- Joins four branches of a vacuum manifold that sits on a degassing chamber's lid. All four must always be connected.
- Datum: the point where the four axes meet, in one plane at 90°. Two hand valves face each other; a gauge faces the hollow lid stem.
- Each branch ends in an R1/4 taper stud that enters 7 mm, its tip 14.5 mm from the datum. Studs may need half a turn either way to line up.
- The lid stem's flange lies 23.1 mm out. A 12 x 2 mm O-ring is squeezed 20% between it and the joint. The valves' shoulders start 23.7 mm out.
- Pump flow is 150 l/min, turning from lid stem to valve. The whole path may cost 15%.
- Somebody may press a valve handle toward the lid with 100 N, 102.5 mm from the datum.
- Down to 20 mbar absolute, -20 to +60 °C, resin vapour.
- 20,000 a year.

Four threaded ports in one plane suit a hot forging: CW617N brass forges close to shape, and only the ends, ports and bores are machined.

The die parts on the plane of the axes. Each 11 mm hexagonal arm has two flats parallel to that plane, so its other sides slope 30° and release. The socket shoulders have 4° of draft.

Each 16 mm socket ends 21.5 mm out, which leaves 1.6 mm for the 2 mm O-ring. The thread runs into a 13.3 mm undercut, so the thread is full for the 7 mm that the stud enters. The port's floor is 2.3 mm beyond the stud's tip, ample for the extra half turn of 0.7 mm.

The valve bore is 7 mm: 0.0025 m³/s ÷ 38.5 mm² = 65 m/s, or 2.5 kPa per velocity head, 2.5% of atmosphere. The lid-to-gauge bore is 7.5 mm.

A 100 N push bends the arm to the lid stem most: 10,250 N mm ÷ 114 mm³ = 90 MPa. Hot-forged brass yields at about 140 MPa, so the arm holds with a margin of about 1.5.

The model, in CadQuery:

```python
"""Cross."""

from math import cos, radians, tan
import cadquery as cq

PIPE_D = 13.16
PORT_THREAD, PORT_DEPTH, PORT_SINK, UNDERCUT_D = 7.3, 9.3, 13.5, 13.3  # the thread runs out into an undercut
BORE, RISER_BORE = 7, 7.5  # along the valves, and from lid to gauge
FORGE_DRAFT = 4
CROSS_REACH, SOCKET_D, SOCKET_START, ARM_AF, ARM_BLEND = 21.5, 16, 10.6, 11, 1
SOCKET_RIM = [(SOCKET_D, CROSS_REACH - 0.2), (SOCKET_D - 0.4, CROSS_REACH)]
PORT = [(d, CROSS_REACH - depth) for d, depth in ((PORT_SINK, 0), (PIPE_D, (PORT_SINK - PIPE_D) / 2), (PIPE_D, PORT_THREAD),
                                                  (UNDERCUT_D, PORT_THREAD), (UNDERCUT_D, PORT_DEPTH))]


def turned(outline):
    """Revolves an outline, closed to its axis, about X."""
    points = [(at, d / 2) for d, at in outline]
    ends = [(outline[-1][1], 0), (outline[0][1], 0)]
    return cq.Workplane("XY").polyline(points + ends).close().revolve(360, (0, 0), (1, 0))


def prism(plane, across_flats, length):
    """A hexagonal bar, reaching this length to both sides of the plane."""
    return cq.Workplane(plane).polygon(6, across_flats / cos(radians(30))).extrude(length, both=True)


def cross_blank(socket):
    """Four hexagonal arms, each ending in a round socket of this outline."""
    blank = prism("YZ", ARM_AF, SOCKET_START + 1).union(prism("XZ", ARM_AF, SOCKET_START + 1))
    blank = blank.edges().filter(lambda e: abs(abs(e.Center().x) - abs(e.Center().y)) < 0.01).fillet(ARM_BLEND)

    # the back of the socket is drafted to both sides of the parting plane
    start, end, half = SOCKET_START - 0.2, CROSS_REACH + 1, SOCKET_D
    back = start + half * tan(radians(FORGE_DRAFT))
    drafted = (
        cq.Workplane("XZ")
        .polyline([(start, 0), (back, half), (end, half), (end, -half), (back, -half)])
        .close()
        .extrude(half, both=True)
    )
    end_socket = turned(socket).intersect(drafted)
    for angle in (0, 90, 180, 270):
        blank = blank.union(end_socket.rotate((0, 0, 0), (0, 0, 1), angle))
    return blank


port = turned(PORT)
cross = cross_blank([(SOCKET_D, 0), *SOCKET_RIM])
for angle in (0, 90, 180, 270):
    cross = cross.cut(port.rotate((0, 0, 0), (0, 0, 1), angle))
for d, plane in ((BORE, "YZ"), (RISER_BORE, "XZ")):
    cross = cross.cut(cq.Workplane(plane).circle(d / 2).extrude(CROSS_REACH, both=True))

result = cross
```
